- Top floor of a mobile robot's frame. It carries a mist maker with a full tank. 1,000 a year.
- Datum: the robot's vertical axis; x to the rear, y to the right.
- Below: four 19 mm hexagon posts at (±88, ±92), each with an M8 thread in its top.
- Above: a plastic tray, held by six M4 screws at radius 152, at 30, 90 and 150° either side of the front. The mist maker's four M5 screws come down at the same radius, at 41 and 139°.
- Passing through: two cable plugs, 23.5 mm across, at (15, ±88); a drain funnel, 30 mm across, at (62, -83).
- At the front a push button, mounted in the tray's collar, is lowered past the edge. Its tail reaches in to x = -191 and is 17 mm wide.
- Load: 270 N down and a tipping moment of 77 N m, through the six tray points.
- Room: radius 210. Splashes of disinfectant are possible.

The part is a flat floor with holes, so it is laser-cut from S235 sheet, tapped and powder-coated. No die is needed.

The tipping moment puts 2 × 77 / (6 × 0.152) = 169 N on the worst tray point, and the weight adds 45 N. That point lies 60 mm outside the line of the posts. On a strip 100 mm wide and 4 mm thick, of which a plug's way takes 36 mm, this gives 214 × 60 / 171 = 75 MPa, far below the steel's 235 MPa. The 4 mm also give the M5 threads five turns, so no loose nuts are needed underneath.

The disc is 396 mm across, which leaves 46 mm of steel outside the screw circle. The M8 screws get 9 mm holes. The plugs get 36 mm ways, wide enough to feed them through with their cable, and the funnel gets 32 mm. A notch 36 mm wide runs in to x = -170 and lets the button's tail pass when the collar comes down.

The part in build123d (millimetres):

```python
"""Deck."""

import math
from build123d import *

CLEAR = {3: 3.4, 4: 4.5, 5: 5.5, 6: 6.6, 8: 9, 10: 10.5}  # clearance holes


def polar(r, angle):
    """The point at radius r, so many degrees from the front toward the left."""
    return -r * math.cos(math.radians(angle)), -r * math.sin(math.radians(angle))


def both_sides(r, *angles):
    return [polar(r, side * angle) for angle in angles for side in (1, -1)]


def corners(dx, dy, x=0, y=0):
    return [(x + i * dx, y + j * dy) for i in (-1, 1) for j in (-1, 1)]


POST_M = 8
POSTS = corners(88, 92)
DECK_T = 4
DECK_R = 198
HARNESS = [(15, -88), (15, 88)]
PLUG_WAY_D, PLUGS = 36, HARNESS
BUTTON_NOTCH = (170, 18)  # in the deck: from this x outward, half width
DRAIN_AT = (62, -83)
FUNNEL_WAY_D = 32
PILLAR_R = 152
PILLARS = both_sides(PILLAR_R, 30, 90, 150)
HOLD_DOWNS = both_sides(PILLAR_R, 41, 139)
HOLD_DOWN_M = 5
DECK_TAPS = {4: PILLARS, HOLD_DOWN_M: HOLD_DOWNS}

with BuildPart() as deck:
    with BuildSketch():
        Circle(DECK_R)
        with Locations((-BUTTON_NOTCH[0] - 50, 0)):
            RectangleRounded(100, 2 * BUTTON_NOTCH[1], 3, mode=Mode.SUBTRACT)
        for places, d in [(POSTS, CLEAR[POST_M]), (PLUGS, PLUG_WAY_D), ([DRAIN_AT], FUNNEL_WAY_D), *[(at, m) for m, at in DECK_TAPS.items()]]:
            with Locations(*places):
                Circle(d / 2, mode=Mode.SUBTRACT)
    extrude(amount=DECK_T)

result = deck.part
```
